A toy drone's camera looks out of a little drum that the user tilts by finger. This is its front half, which holds the image sensor and turns in the housing. Datum: the tilt axis and the line of sight (z, forward).

- Sensor: a base 4.5 mm square and 2 mm deep, with a lens holder 3.8 mm across and 2.6 mm long on its front. It goes in from behind, and the picture must be level.
- A 6 mm wide ribbon leaves the sensor and folds up over the drum's top.
- Housing: cheeks 13.2 mm apart with 2.24 mm eyes on the axis, open to 7.65 mm from the middle. The housing is 8.6 mm high; the lens may stand out in front.
- Between drum and cheek on each side sits a rubber ring, 2 mm bore and 1 mm section, which must be lightly squeezed to hold the tilt.
- A back half is glued on at the axis plane.
- 50,000 a year.

The pivots decide where to split the drum: on their own axis, so the mould opens there and both trunnions come out whole on this half. The material is ABS, which glues well to the back half.

The drum is 8.8 mm across and about 11.5 mm wide. That leaves some 0.84 mm to each cheek, so the 1 mm rings are squeezed by 0.15 to 0.2 mm. The trunnions are 2.0 mm thick and end 7.5 mm from the middle, just inside the eyes.

Two ribs 4.56 mm apart take the 4.5 mm sensor base and keep the horizon level; their bevelled edges lead it in. The lens holder passes into a 4.0 mm bore and stops against a 1.0 mm front wall with a 1.8 mm countersunk pupil.

A round barrel, 7 mm across, stands 0.9 mm proud of the drum to make room for the lens and gives the finger something to push. A notch in the top edge passes the ribbon.

CAD program (CadQuery, mm):

```python
"""Drum front."""

import math
import cadquery as cq

WALL = 1.0
DRAFT = 0.7
GLUE_PLAY = 0.2
DRUM_R = 4.4
DRUM_W = 11.6
BARREL, BARREL_L, PUPIL = 7, 5.3, 1.8
TRUNNION = 2
TRUNNION_L = 1.7
SENSOR = (4.5, 2, 3.8, 2.6)  # base's side and depth, lens holder's diameter and length
SENSOR_PLAY = 0.03
RIBBON = (6, 2.2, 0.15)  # width, fold, thickness


def peg(d, tip, root, draft):
    """A round boss or core pin along z, d across at its tip and drafted toward its root."""
    length = tip - root
    return cq.Workplane(obj=cq.Solid.makeCone(d / 2 + length * math.tan(math.radians(draft)), d / 2, length, cq.Vector(0, 0, root)))


def rib(length, width, tip):
    """A square rib up along z, drafted from its tip toward its root."""
    more = 2 * tip * math.tan(math.radians(DRAFT))
    return cq.Workplane("XY").rect(length + more, width + more).extrude(tip, taper=DRAFT)


def drum_room(wall):
    inside = cq.Workplane("YZ").circle(DRUM_R - wall).extrude(DRUM_W / 2, both=True)
    return inside.intersect(rib(DRUM_W - 2 * wall - 0.2, 3 * DRUM_R, DRUM_R))


def drum_half():
    """Half of the drum that tilts the lens. Its z is the line of sight, its y points up."""
    ribbon = cq.Workplane("XY").box(RIBBON[0] + 0.3, DRUM_R - 1, RIBBON[1] + 0.2, centered=(True, False, True))
    return (
        cq.Workplane("YZ")
        .circle(DRUM_R)
        .extrude(DRUM_W / 2, both=True)
        .intersect(rib(DRUM_W - 0.2, 3 * DRUM_R, DRUM_R + 1))
        .union(peg(BARREL, BARREL_L, 2.2, 3))
        .edges(">Z")
        .fillet(0.5)
        .cut(drum_room(WALL))
        .cut(ribbon.translate((0, 2, 0)))
    )


def trunnion(way):
    start = way * (DRUM_W / 2 - WALL - 0.1)
    return cq.Workplane("YZ", origin=(start, 0, 0)).circle(TRUNNION / 2).extrude(way * (TRUNNION_L + WALL + 0.1))


drum = drum_half().union(trunnion(-1)).union(trunnion(1))

# two cheeks hold the sensor's square base level, and a cone leads its lens in
for side in (-1, 1):
    near, far = side * (SENSOR[0] / 2 + SENSOR_PLAY), side * (SENSOR[0] / 2 + WALL + 0.3)
    cheek = (
        cq.Workplane("XZ")
        .polyline([(near, 0.5), (near + side * 0.3, 0), (far, 0), (far, DRUM_R - WALL + 0.2), (near, DRUM_R - WALL + 0.2)])
        .close()
        .extrude(SENSOR[0] / 2 - 0.4, both=True)
    )
    drum = drum.union(cheek)

drum = drum.cut(cq.Workplane("XY").circle((SENSOR[2] + GLUE_PLAY) / 2).extrude(BARREL_L - WALL))
drum = drum.cut(peg(SENSOR[2], DRUM_R - WALL + 0.3, DRUM_R - 2 * WALL, 15))

result = drum.faces(">Z").workplane(origin=(0, 0, BARREL_L)).cskHole(PUPIL, PUPIL + 0.8, 90, depth=WALL)
```
